This seal lies between the rear body of an outdoor charging box and its screwed-on front frame. The mains electrics are behind it. Sizes are from the wall, the centre line and the box's lower edge.
- Body rim: outline 322.7 mm wide, from height 4.4 to 469, corners 20.6 mm. On the right it steps in to 144 mm from the centre line between heights 146 and 360. The rim is 2.5 to 3 mm wide.
- The frame's sealing face is 135.5 mm from the wall above height 199 and 79.5 mm below height 72, with a slope between and knees of about 100 mm radius.
- Screwed down, the frame stops 3.5 mm from the rim, all along the curve.
- Room across: the frame's walls stay at least 0.6 mm outside the outline; a rib stands 5.2 mm inside it, 4.7 mm at the step.
- IP54 for years, −30 to 50 °C, also after the fitter has opened and closed the frame.
- 20,000 a year.

The gap is fixed at 3.5 mm, so the gasket only has to be the right amount thicker. At 5 mm it is squeezed by 1.5 / 5 = 30%. Closed-cell EPDM foam takes that with little force over a seal about 1.6 m long, doesn't soak up water and stands weather and frost.

The section is 5 × 5 mm. The rim is at most 3 mm wide, so the foam covers it with about 2 mm to spare on the inside, and the frame's rib, 0.2 mm further in, keeps it from wandering inward. The rib can't stop it from moving outward at the step, nor from dropping out of the opened frame, so the ring is glued to the frame's sealing face all round.

It is pressed as one closed ring in a mould parted along the S-curve. A strip cut to length would leave a butt joint, which is where such a seal leaks first. The moulded ring also has the curve and the step on the right side already in it, so on the line it can only lie one way and needs no stretching into corners.

CAD program (CadQuery, mm):

```python
"""Lid gasket."""

from math import atan, tan
import cadquery as cq

WIDTH, HEIGHT, DEPTH, CORNER = 331.5, 480, 170, 25
WALL = 3
SEAM, SWEEP, KNEES, KNEE_R = 138.5, 56, (198.5, 71), 100  # the S-curve where cover and frame meet
GASKET = 5
BODY_IN = 4.4
TRAY_TOP = 469
BODY_SIDE = WIDTH / 2 - BODY_IN
SIDE = cq.Vector(165, 287, 68)
PANEL_Y = (-141, 73)
SHELF = -21
CASE = 2.5
BAY_Y = [SIDE.y + y for y in PANEL_Y]
SEAT_IN = SIDE.x + SHELF - CASE  # inner face of the body behind the socket panel


def about(size, middle=0):
    return middle - size / 2, middle + size / 2


def grown(span, by):
    return span[0] - by, span[1] + by


def oblong(xs, ys, r):
    return (
        cq.Workplane("XY")
        .center(sum(xs) / 2, sum(ys) / 2)
        .rect(xs[1] - xs[0], ys[1] - ys[0])
        .extrude(DEPTH)
        .edges("|Z")
        .fillet(r)
    )


def behind(back):
    """All that lies more than this far behind the seam."""
    rise = back * tan(atan(SWEEP / (KNEES[0] - KNEES[1])) / 2)
    z = SEAM - back
    upper, lower = (KNEES[0] + rise, z), (KNEES[1] + rise, z - SWEEP)
    return (
        cq.Workplane("YZ")
        .polyline([(HEIGHT, z), upper, lower, (0, z - SWEEP), (0, 0), (HEIGHT, 0)])
        .close()
        .extrude(WIDTH, both=True)
        .edges("|X")
        .edges(cq.selectors.NearestToPointSelector((0, *upper)))
        .fillet(KNEE_R - back)
        .edges("|X")
        .edges(cq.selectors.NearestToPointSelector((0, *lower)))
        .fillet(KNEE_R + back)
    )


def rim(inset):
    """The body's rim, which steps in behind the socket panel."""
    body = oblong(about(2 * (BODY_SIDE - inset)), grown((BODY_IN, TRAY_TOP), -inset), CORNER - BODY_IN - inset)
    bay = oblong((SEAT_IN + WALL - inset, WIDTH), grown(BAY_Y, inset), 1 + inset)
    return body.cut(bay)


insets = (0, GASKET)
backs = (WALL, WALL + GASKET)

strip = (
    rim(insets[0])
    .cut(rim(insets[1]))
    .intersect(behind(backs[0]))
    .cut(behind(backs[1]))
)

result = strip
```
